- Keeps dirt off the axle nut in the middle of a robot's drive wheel. It comes off by hand tool for service, and must go back on many times.
- Datum: the wheel's outer face, depths measured inward.
- The wheel has a 38 mm bore. Inside it, a groove 39.2 mm in diameter runs from 10.8 to 14.4 mm deep. A 1 mm chamfer opens the bore to 40 mm at the face, which is flat from there out to 48 mm.
- The shaft's end stands 8 mm below the face. Around it is an M12 lock nut, 21 mm across its corners.
- No load but vibration and the odd knock. The wheel turns at about 150 rpm.
- Outdoor dust, 5 to 35 °C.
- Two a year.

The groove invites a snap fit, so the cap needs no screws. I turn it from acetal rod, which bends repeatedly without cracking, and then slit the skirt into eight fingers. A moulded cap would need a tool for two pieces.

Each finger is 1.5 mm thick and 14 mm long, with a barb 38.8 mm across. It bends 0.4 mm to pass the bore. The finger is a piece of a ring, so its inner edges lie 1.03 mm from the neutral axis, more than half its thickness. Over the 11.3 mm from root to barb the bend strains them by 3 × 1.03 × 0.4 / 11.3² = 1.0 %, which is mild for acetal. In the groove the fingers relax again.

The barb leads in at 20° and backs out at 40°, so the cap goes on more easily than it comes off. I expect about 30 N and 60 N, to be tested.

A 46 mm brim covers the bore's edge. A notch 1.2 mm deep under it takes a screwdriver. The skirt's 34.8 mm inside clears the nut.

The notch ends 21 mm from the axis, so at least 1 mm of brim lies on the face all round the chamfer. If it ran in over a slit between two fingers, it would leave a hole 6 mm wide and 1.2 mm high, through which dust reaches the nut. A 42 mm brim would end where the notch does and give the screwdriver no hold; at 46 mm it gets 2 mm, and the brim still lies within the face's 48 mm flat. The notch's inner end is straight for 6 mm, to suit a flat blade.

The part in build123d (millimetres):

```python
"""Hub cap. z runs outward along the wheel's axis; the wheel's outer face, the datum, lies at z = RIM_FACE = 152."""

import math
from functools import cache
from build123d import *

WHEEL_Z = 120
BEAD_HALF = 27
RIM_FLANGE = 5
RIM_FACE = WHEEL_Z + BEAD_HALF + RIM_FLANGE
CAP_BORE = 38
FINGERS, FINGER_D, FINGER_T, FINGER_L, FINGER_GAP = 8, CAP_BORE - 0.2, 1.5, 14, 6  # the cap's spring fingers
BARB_D, BARB_TIP_D, FINGER_TIP = CAP_BORE + 0.8, CAP_BORE - 0.8, RIM_FACE - FINGER_L
BARB_Z = [FINGER_TIP + rise for rise in (2.2, 2.7, 3.3)]  # ends of the 20 degree lead-in, the crest and the 40 degree back
BRIM_D, BRIM_T, PRY_DEEP = CAP_BORE + 8, 2.5, 1.2


def outline(corners, inset=0):
    """A face from anticlockwise corners (x, y) or (x, y, radius), moved in by inset."""
    points = [Vector(*c[:2]) for c in corners]
    edges, ends = [], []
    for k, c in enumerate(corners):
        a, b = (points[k] - points[k - 1]).normalized(), (points[(k + 1) % len(points)] - points[k]).normalized()
        turn = math.atan2(a.cross(b).Z, a.dot(b))
        left = Vector(-a.Y - b.Y, a.X + b.X).normalized()
        p = points[k] + left * inset / math.cos(turn / 2)
        r = c[2] - math.copysign(1, turn) * inset if len(c) > 2 and c[2] else 0
        run = r * abs(math.tan(turn / 2))
        ends.append((p - a * run, p + left * math.copysign(r, turn) * (1 / math.cos(turn / 2) - 1), p + b * run))
    for k, (start, mid, end) in enumerate(ends):
        if (start - ends[k - 1][2]).length > 1e-6:
            edges.append(Edge.make_line(ends[k - 1][2], start))
        if (end - start).length > 1e-6:
            edges.append(Edge.make_three_point_arc(start, mid, end))
    return Face(Wire(edges))


def belt(circles):
    """The face inside a band laid anticlockwise round circles (x, y, radius)."""
    following = circles[1:] + circles[:1]
    normals = [math.atan2(b[1] - a[1], b[0] - a[0]) - math.acos((a[2] - b[2]) / math.dist(a[:2], b[:2])) for a, b in zip(circles, following)]

    def on(c, angle):
        return (c[0] + c[2] * math.cos(angle), c[1] + c[2] * math.sin(angle))

    edges = []
    for k, (a, b) in enumerate(zip(circles, following)):
        start, sweep = normals[k - 1], (normals[k] - normals[k - 1]) % math.tau
        edges += [Edge.make_three_point_arc(*(on(a, start + f * sweep) for f in (0, 0.5, 1))), Edge.make_line(on(a, normals[k]), on(b, normals[k]))]
    return Face(Wire(edges))


def spin(profile, mode=Mode.ADD):
    """Revolves corners (radius, z) about z."""
    revolve(Plane.XZ * outline(profile), Axis.Z, mode=mode)


FINGER_BORE, CAP_TOP = FINGER_D - 2 * FINGER_T, RIM_FACE + BRIM_T
HUB_CAP_SECTION = [(BARB_TIP_D / 2, FINGER_TIP), (BARB_D / 2, BARB_Z[0]), (BARB_D / 2, RIM_FACE), (BRIM_D / 2, RIM_FACE), (BRIM_D / 2, CAP_TOP - 0.8), (BRIM_D / 2 - 0.8, CAP_TOP), (0, CAP_TOP), (0, RIM_FACE), (FINGER_BORE / 2, RIM_FACE), (FINGER_BORE / 2, FINGER_TIP)]
PRY_FROM = CAP_BORE / 2 + 2  # the notch ends outside the bore's chamfer, so that the brim keeps dust out


@cache
def make_hub_cap():
    """Its fingers snap into the groove in the outer rim with 30 N, and let go with 60; a notch under the brim takes a screwdriver."""
    with BuildPart() as cap:
        spin(HUB_CAP_SECTION)
        spin([(BARB_D / 2, BARB_Z[1]), (BARB_D / 2, RIM_FACE), (FINGER_D / 2, RIM_FACE), (FINGER_D / 2, BARB_Z[2])], Mode.SUBTRACT)
        with Locations((0, 0, RIM_FACE - FINGER_L / 2)):
            with PolarLocations(FINGER_D / 2, FINGERS):
                Box(FINGER_GAP, FINGER_GAP, FINGER_L, mode=Mode.SUBTRACT)
        extrude(Pos(0, 0, RIM_FACE) * belt([(PRY_FROM + FINGER_GAP / 2, side * FINGER_GAP / 2, FINGER_GAP / 2) for side in (-1, 1)]), PRY_DEEP, dir=(0, 0, 1), mode=Mode.SUBTRACT)
    return cap.part


result = make_hub_cap()
```
